Seven brake-release buttons on the outside of a paint robot must not be pressed by accident or by hand without a tool. Design what covers them. From the middle of the group, six buttons stand at y = 12 mm, from x = -45 to 45 in steps of 18, and the seventh at (-36, -18). Each has a hexagonal base 13 mm across flats and rises 6 mm from a flat cover plate. The plate offers two M6 threads at x = -63 and 63, y = 0. Expect overspray, thinners and knocks from passing tools. One per robot, 400 a year.

The buttons need a stiff roof that can't be pushed down on them. I make a block of 6061 aluminium, 140 x 65 x 12 mm, with a pocket in its underside. The pocket is 9 mm deep, so it clears the 6 mm buttons by 3 mm and leaves a 3 mm roof.

At 112 x 56 mm it passes the outer bases by at least 2.5 mm. Its corners have a radius of 14 mm, so a large cutter clears it quickly. The long walls are 4.5 mm thick. The ends are 14 mm, because the two screws go through them with 3.7 mm of metal on either side.

Two M6 button-head screws make a key necessary. The block is sawn from flat bar and milled. A bent sheet lid would be lighter, but would dent toward the buttons.

The part in CadQuery (millimetres):

```python
"""Button guard."""

import cadquery as cq

GUARD_SIZE = (140, 65, 12)
GUARD_SCREWS = [(-63, 0), (63, 0)]
GUARD_POCKET, GUARD_HOLES = (56, 28, 14, 9), 6.6  # half sizes, corner radius, depth

half_u, half_v, radius, depth = GUARD_POCKET
pocket = (
    cq.Workplane("XY")
    .rect(2 * half_u, 2 * half_v)
    .extrude(depth)
    .edges("|Z")
    .fillet(radius)
)

guard = (
    cq.Workplane("XY")
    .box(*GUARD_SIZE, centered=(True, True, False))
    .cut(pocket)
    .faces(">Z")
    .workplane(origin=(0, 0, GUARD_SIZE[2]))
    .pushPoints(GUARD_SCREWS)
    .hole(GUARD_HOLES)
)

result = guard
```
